Frame for a UV-C tube that shines out of a robot's mast. Datum: the centre of the lamp window in the mast's face, with y upward.

- Window: 46 x 338.1 mm, 3 mm corners, in a 3 mm wall.
- Behind it a socket stands at each end, its front level with the wall's inner face, with two M3 threads 36 mm apart at y = -162.5 and +162.5 mm.
- The tube is 16 mm across and 288 mm long, centred in the window, 13 mm under the mast's face. Its whole length should shine out, also to the sides.
- The mast slides through a collar with 1 mm of play, so nothing may stand proud.
- Hands touch the edges in cleaning.
- To change a tube, staff take this piece off.

600 are needed a year, three for each robot.

The collar's 1 mm of play asks for a flush piece. A flat plate as thick as the mast's wall, 3 mm, lies on the sockets and ends level with the face. It is laser-cut from 5052 aluminium and painted. Four countersunk M3 screws hold it.

It is 0.3 mm smaller than the window all round. The slot is 26 mm wide, which leaves 5 mm beside the tube for light to spread, and 317 mm long, so that no part of the tube is covered. It sits 6 mm below the window's centre, which leaves a 16 mm bar at the top and 4 mm at the foot. The screws' heads pass 1.6 mm beside the slot's lower end.

With the bezel off, there are 15 mm on each side of the tube, enough for fingertips. The outer edges are chamfered 0.3 mm for the hands that wipe them.

The model, in build123d:

```python
"""Lamp bezel. Lies flush in the mast's face; with it off, there is a finger's room on each side of the tube.

y is upward and z points out of the mast. The origin is level with the mast's lower end, 407.55 mm below the window's centre, and lies 3 mm under the mast's face.
"""

from build123d import *

MAST_TUBE = 288.3
TUBE_PLAY = 0.8
MAST_WALL = 3
CHAMBER = (46, 23)
SLOT_W = 26
SLOT_Z = 939
SLOT_TOP = 1256
MAST_HOLDER, MAST_HOLDER_PITCH, MAST_TUBE_Z, HOLDER_SCREW = (45, 23, 23), 36, 959, 18
BEZEL_GAP = 0.3
MAST_TUBE_TOP = MAST_TUBE_Z + MAST_TUBE + TUBE_PLAY
STROKE = 350
BUFFER = (20, 10)
END_Z = 330
MAST_FOOT_T = 6
MAST_FOOT_Z = END_Z + BUFFER[1] + STROKE
MAST_Z = MAST_FOOT_Z + MAST_FOOT_T
EDGE_BREAK = 0.3  # on cut edges that a hand meets
CLEAR = {3: 3.4, 4: 4.5, 5: 5.5, 6: 6.6}
SINK = {3: 6.8, 4: 9.2, 5: 11.4, 6: 13.6}  # countersinks for ISO 10642


def pair(pitch, upward=False):
    return [(0, s * pitch / 2) if upward else (s * pitch / 2, 0) for s in (-1, 1)]


def places(frames, points, z=0, flip=False):
    """Each point in each frame at a height; flipped, its z points down."""
    return [f * Pos(x, y, z) * Rot(180 * flip, 0, 0) for f in (frames if isinstance(frames, list) else [frames]) for x, y in points]


def sunk(d, depth, clear=None):
    """A countersunk screw's hole, down from z = 0."""
    CounterSinkHole((clear or CLEAR[d]) / 2, SINK[d] / 2, depth, counter_sink_angle=90)


def rounded(size, r, at=(0, 0)):
    with BuildSketch() as sketch:
        with Locations(at):
            RectangleRounded(*size, r)
    return sketch.sketch


BEZEL_BOLTS = [(x, -HOLDER_SCREW) for x, _ in pair(MAST_HOLDER_PITCH)]
MAST_HOLDERS = [Pos(0, z - MAST_Z, -MAST_WALL - CHAMBER[1]) * Rot(0, 0, 180 * end) for end, z in enumerate((MAST_TUBE_Z, MAST_TUBE_TOP))]
BEZEL_SCREWS = places(MAST_HOLDERS, BEZEL_BOLTS, CHAMBER[1] + MAST_WALL)


def lamp_window(inset=0):
    length = MAST_TUBE_TOP - MAST_TUBE_Z + 2 * (MAST_HOLDER[2] + 1.5)
    return rounded((CHAMBER[0] - 2 * inset, length - 2 * inset), 3 - inset, (0, (MAST_TUBE_Z + MAST_TUBE_TOP) / 2 - MAST_Z))


with BuildPart() as bezel:
    with BuildSketch():
        add(lamp_window(BEZEL_GAP))
        add(rounded((SLOT_W, SLOT_TOP - SLOT_Z), 4, (0, (SLOT_Z + SLOT_TOP) / 2 - MAST_Z)), mode=Mode.SUBTRACT)
    extrude(amount=MAST_WALL)
    chamfer(bezel.faces().sort_by(Axis.Z)[-1].edges(), EDGE_BREAK)
    with Locations(*[Pos(0, 0, MAST_WALL) * p for p in BEZEL_SCREWS]):
        sunk(3, MAST_WALL)

result = bezel.part
```
